Make the housing of a brick-shaped optical sensor for a toy robot, 15.8 × 23.8 mm and 9.6 mm high, with building bricks above and below on an 8 mm pitch (studs 4.88 mm). Zero is the middle of the underside. A floor of 12.6 × 20.6 mm carries four barbs, 2.2 mm wide, 5 mm before and behind the middle, which reach 6.8 mm sideways at heights of 2.1 to 3.2. Its two 2 mm pegs, at 4 mm to each side and 0.9 mm forward, rise to 6.2 through a board whose top is at 4.2. Lamps and receiver look forward through a field 10 mm wide and 3.4 mm high, centred at 5.3, and must not see each other; the line between them lies 1 mm left of the middle, as the sensor looks. A pilot lamp shines up 4 mm behind the middle through a 3.2 mm lens. The flat lead, 3 mm wide and 0.6 mm thick, leaves at the rear with a moulded block, 5 × 1.2 × 2.6 mm, and may be tugged with 20 N. 180,000 a year.

Stray light and a tugged lead shape this part; the rest follows the brick grid. It is an ABS box with 1.5 mm walls, a 1.1 mm roof and six studs on top. The long walls also press the studs below from outside.

A baffle 1 mm thick runs 4.5 mm back from the front wall, between lamps and receiver, and ends 0.1 mm above the board. The window in front of it is 10 × 3.4 mm in a shallow sunk frame.

At the rear the lead lies in a groove 3.2 mm wide. Its 5 mm block sits in a pocket behind it and catches on 0.9 mm at each side. A 20 N tug presses there with 20 / (2 × 0.9 × 2.6) = 4.3 MPa, ahead of the solder.

Two bosses fit over the pegs and hold the board down. Four slits take the barbs, and a 3.15 mm hole grips the lens. Slides form slits, window and groove.

CAD program (FreeCAD, mm):

```python
"""Sensor cover. The window looks toward -y; at the other end the lead leaves through a groove, behind whose sides its anchor catches."""

import math
import FreeCAD as App
import Part
from FreeCAD import Vector

PITCH = 8
PLATE = 3.2  # one level
BRICK = 3 * PLATE
PLAY = 0.1  # each side of a brick stands back from the grid
STUD_D = 4.88
STUD_H = 1.7
WALL = 1.5
ROOF = 1.1
ROOM_H = PLATE - ROOF  # headroom under a plate
RIB = 1
DRAFT = 0.6
SHELL = 1.3
PEG = (2, 2)  # diameter, length
SENSOR_BOARD = (12.4, 18.6, 1)
SENSOR_BOARD_Y = -0.9
SENSOR_WINDOW = (10, 3.4, 5.3)  # width, height, height of its middle
SENSOR_FRAME = (0.8, 0.3)  # width and depth of the sunk frame round the window
SENSOR_GROOVE = (3.2, 2.2)  # width and depth of the lead's groove in the rear end
SENSOR_LENS = (3.2, 4.6, 4)  # diameter, flange, y
SENSOR_ANCHOR = (5, 1.2, 2.6)  # the block that is moulded onto the lead: width, thickness, height
SENSOR_BOSS_D = 5.2
SENSOR_BAFFLE = (1, 5)  # x and length of the wall between lamps and receiver
SENSOR_PEGS = [(-4, 0), (4, 0)]  # on the board
SENSOR_SLITS = (5, 2.6)  # from the middle, length


def span(studs):
    return studs * PITCH - 2 * PLAY


def row(count):
    return [(k - (count - 1) / 2) * PITCH for k in range(count)]


def grid(wide, long):
    return [(x, y) for x in row(wide) for y in row(long)]


def box(wide, long, start, end, at=(0, 0)):
    return Part.makeBox(wide, long, end - start, Vector(at[0] - wide / 2, at[1] - long / 2, start))


def drafted_box(wide, long, start, end, draft, at=(0, 0)):
    """A block from one height to another that narrows on the way up; with negative draft it widens."""
    x, y = wide / 2, long / 2
    by = (end - start) * math.tan(math.radians(draft))
    # a wedge narrows along y, so it is stood up
    block = Part.makeWedge(-x, start, -y, -y + by, -x + by, x, end, y, y - by, x - by)
    block.rotate(Vector(0, 0, 0), Vector(1, 0, 0), 90)
    block.translate(Vector(at[0], at[1], 0))
    return block


def drafted_pins(diameter, spots, start, end, draft):
    """Round pins that narrow on the way up; with negative draft they widen."""
    height = end - start
    top = diameter / 2 - height * math.tan(math.radians(draft))
    return [Part.makeCone(diameter / 2, top, height, Vector(x, y, start)) for x, y in spots]


def slit_spots(x):
    return [(side * x, way * SENSOR_SLITS[0]) for side in (1, -1) for way in (1, -1)]


seat, ceiling, end = PLATE + SENSOR_BOARD[2], BRICK - ROOF, span(3) / 2
wide, tall, middle = SENSOR_WINDOW
frame, sunk = SENSOR_FRAME
groove, deep = SENSOR_GROOVE
anchor, thick, high = SENSOR_ANCHOR
lens, _, lens_y = SENSOR_LENS
baffle_x, baffle = SENSOR_BAFFLE
pegs = [(x, y + SENSOR_BOARD_Y) for x, y in SENSOR_PEGS]

piece = drafted_box(span(2), span(3), 0, BRICK, DRAFT)
piece = piece.cut(drafted_box(span(2) - 2 * WALL, span(3) - 2 * WALL, 0, ceiling, DRAFT))
piece = piece.multiFuse(drafted_pins(SENSOR_BOSS_D, pegs, seat, ceiling, -DRAFT)).removeSplitter()
for hole in drafted_pins(PEG[0] + 2 * PLAY, pegs, seat, ceiling, DRAFT):
    piece = piece.cut(hole)

for more, depth in ((0, 2 * WALL), (2 * frame, sunk)):
    corner = Vector(-(wide + more) / 2, -end, middle - (tall + more) / 2)
    piece = piece.cut(Part.makeBox(wide + more, depth, tall + more, corner))

piece = piece.fuse(
    drafted_box(anchor + 2 * SHELL, 2 * thick, PLATE, ceiling, -DRAFT, (0, end - deep))
).removeSplitter()
piece = piece.cut(box(anchor + 2 * PLAY, 2 * thick, PLATE, PLATE + high + PLAY, (0, end - deep - thick)))
piece = piece.cut(box(groove, 2 * deep, 0, BRICK, (0, end)))
for spot in slit_spots(span(2) / 2):
    piece = piece.cut(box(3 * WALL, SENSOR_SLITS[1], ROOM_H - PLAY / 2, PLATE, spot))

piece = piece.fuse(
    drafted_box(RIB, baffle, seat + PLAY, ceiling, -DRAFT, (baffle_x, RIB + baffle / 2 - end))
).removeSplitter()
piece = piece.cut(Part.makeCylinder((lens - PLAY / 2) / 2, BRICK - ceiling, Vector(0, lens_y, ceiling)))
studs = drafted_pins(STUD_D, grid(2, 3), BRICK, BRICK + STUD_H, DRAFT)
piece = piece.multiFuse(studs).removeSplitter()

result = piece
Part.show(result)
```
